The undercarriage of a two-tonne excavator needs a member that joins its webs and carries the slewing pedestal. Sizes are from the slewing axis.

- Below: two side webs, 9.5 mm thick, 374 mm apart inside and 600 mm long; cross plates between them at 165 and 295 mm, ahead and behind. Each cross plate has two notches for hoses in its top edge, from 50 to 150 mm to either side.
- Below, at the front: two blade lugs, their outer faces 486 mm apart.
- Above: a pedestal tube, 355.6 mm outside, 9.5 mm wall, 52 mm high, of S355.
- In the middle: an oil swivel with a 100 mm spigot that hangs 45 mm down. Its 12 mm flange takes four M8 × 20 screws at ±50, ±50 mm.
- On the front edge, 300 mm ahead: two cylinder lugs, 37 mm apart, that bring in up to 81 kN.
- Load from the pedestal: 14.5 kNm of overturning moment, any direction.
- Outdoors, in mud. 300 a year.

Everything here meets in one level plane, so a flat plate does the job: S355, 9.5 mm, laser-cut, welded in and painted.

It is 600 mm long, to end flush with the webs and give the cylinder lugs their front edge. It is 500 mm wide, which leaves 7 mm outside each blade lug for a weld.

The pedestal's wall stands only 9 mm inside the side webs and lies close over the inner cross plates. Ahead, behind and at the sides, its overturning load therefore passes almost straight down. On the diagonals, by the notches, the wall stands some 50 mm from any support, and the tube itself has to bridge. The moment puts up to 14.5 kNm / (π × 173² mm²) = 154 N/mm on the wall; over some 150 mm this bends the tube with 154 × 150² / 8 / (9.5 × 52² / 6) = 101 MPa, under a third of its yield strength. So the plate hardly has to span.

The middle hole is 101 mm, 1 mm over the swivel's spigot. The four M8 threads are cut in the plate itself: the screws reach 20 - 12 = 8 mm into it, one diameter, which suits a joint that only locates the swivel.

CAD program (CadQuery, mm):

```python
"""Centre top."""

import cadquery as cq

T10 = 9.53
CENTRE_HALF = 300
SWIVEL, SWIVEL_BOLTS = 100, [(x, y) for x in (-50, 50) for y in (-50, 50)]

result = (
    cq.Workplane("XY")
    .rect(500, 2 * CENTRE_HALF)
    .extrude(T10)
    .edges("|Z")
    .fillet(4)
    .cut(cq.Workplane("XY").circle((SWIVEL + 1) / 2).extrude(T10))
    .cut(cq.Workplane("XY").pushPoints(SWIVEL_BOLTS).circle(8 / 2).extrude(T10))
)
```
